- Job: one of four short side legs on the low base of a wheeled medical stand. It covers a castor and stiffens the bar that carries it.
- Datum: the floor, and the outer face of the base's upright side wall, against which the leg ends.
- Cross bar: 81.9 wide and 10 thick, from 65 to 75 above the floor. It comes through the wall and ends 127 outside it.
- Castor: under the bar, 117 outside the wall. Wheel 50 across and 20 wide, its tread's edges rounded by 4, trail 16. It must swivel all round.
- Load: up to 560 N upward at the castor.
- Room: no higher than 108, and no more than 208 outside the wall.
- Wiped daily; feet and bed wheels knock against it.
- 600 a year.

The bar alone could carry the castor. With the trail turned outward the wheel stands 133 outside the wall: 560 N × 133 mm is 74 N m, or 55 N/mm² in the bar's section. The leg therefore needs only thin sheet, and 3 mm S235 is laser-cut, folded and welded to wall and bar.

It is a channel, open below and 88 wide. The sides stand 82 apart inside, so the bar fits between them with 0.1 to spare for the weld. The top is level for 96 mm and then falls at 37 degrees, which sheds knocks and still passes just over 1 mm above the bar's end.

The sides reach down to 37 above the floor. At that height the swivelling wheel still clears them by more than 2 mm. They stay 0.3 under the slope, which leaves a seam for the corner weld. At both corners of the knee, sheets that kept clear of each other's bends would leave a hole about 9 long and up to 7 wide, too much to fill with weld on a part that is wiped daily. The slope's bend therefore runs 2.8 past the level top on each side, and beyond their own bend the sides rise 2.8 to meet it. The gap is then nowhere wider than about 1, and is welded shut and ground flush. In the flat sheet the two still lie over 0.5 apart, enough for the laser's cut. Square corners at the tip would stand just where feet knock against them: after welding they are ground to a radius of 2.9, above and below, which is all that the sides' 3 mm sheet gives, and all free edges are broken. Powder coating follows the welding and grinding.

The model, in CadQuery:

```python
"""Leg. x runs outward from the wall's outer face, y = 0 is the middle of the bar, and z = 0 is the underside of the level top, 99 above the floor."""

import math
import cadquery as cq


def sin(angle):
    return math.sin(math.radians(angle))


def cos(angle):
    return math.cos(math.radians(angle))


def tan(angle):
    return math.tan(math.radians(angle))


BASE_T, BASE_BEND = 3, 3
BASE_HALF = 92
LEG_WIDTH, LEG_TOP, LEG_LOW, LEG_KNEE, LEG_ANGLE, LEG_SLOPE = 88, 102, 37, 188, 37, 84
KNEE_REACH, TIP_R = 2.8, 2.9  # slope and sides reach so far into the knee's corners; the tip's radius stays just under the sheet's thickness

half, run = LEG_WIDTH / 2 - BASE_T - BASE_BEND, LEG_KNEE - BASE_HALF
drop = LEG_TOP - BASE_T - BASE_BEND - LEG_LOW
knee = half + KNEE_REACH

top = cq.Workplane("XY").box(run, 2 * half, BASE_T, centered=(False, True, False))
slope_bend = (
    cq.Workplane("YZ", origin=(run, 0, 0))
    .moveTo(-knee, 0)
    .rect(2 * knee, BASE_T, centered=False)
    .revolve(LEG_ANGLE, (0, -BASE_BEND), (1, -BASE_BEND))
)
slope = cq.Plane(
    origin=(run + BASE_BEND * sin(LEG_ANGLE), 0, BASE_BEND * (cos(LEG_ANGLE) - 1)),
    xDir=(0, -1, 0),
    normal=(sin(LEG_ANGLE), 0, cos(LEG_ANGLE)),
)
slope_sheet = (
    cq.Workplane(slope)
    .polyline([(-knee, 0), (knee, 0), (LEG_WIDTH / 2, 3), (LEG_WIDTH / 2, LEG_SLOPE), (-LEG_WIDTH / 2, LEG_SLOPE), (-LEG_WIDTH / 2, 3)])
    .close()
    .extrude(BASE_T)
)

tip = slope.toWorldCoords((0, LEG_SLOPE, -0.3))  # the sides stay 0.3 under the slope for the corner weld
side_top = KNEE_REACH - BASE_BEND
side_bend = (
    cq.Workplane("XZ", origin=(0, half, 0))
    .rect(run - 1, BASE_T, centered=False)
    .revolve(90, (0, -BASE_BEND), (-1, -BASE_BEND))
)
side = (
    cq.Workplane("XZ", origin=(0, LEG_WIDTH / 2, 0))
    .polyline([
        (0, -BASE_BEND),
        (run, -BASE_BEND),
        (run, side_top),
        (tip.x - (side_top - tip.z) / tan(LEG_ANGLE), side_top),
        (tip.x, tip.z),
        (tip.x, -BASE_BEND - drop),
        (0, -BASE_BEND - drop),
    ])
    .close()
    .extrude(BASE_T)
    .union(side_bend)
)

leg = top.union(slope_bend).union(slope_sheet).union(side).union(side.mirror("XZ"))
# the tip's outer corners, on slope and sides, ground after welding
leg = (
    leg.edges()
    .filter(lambda e: abs(e.Center().y) > LEG_WIDTH / 2 - 0.01 and e.Center().x > tip.x - 0.01)
    .fillet(TIP_R)
)

result = leg
```
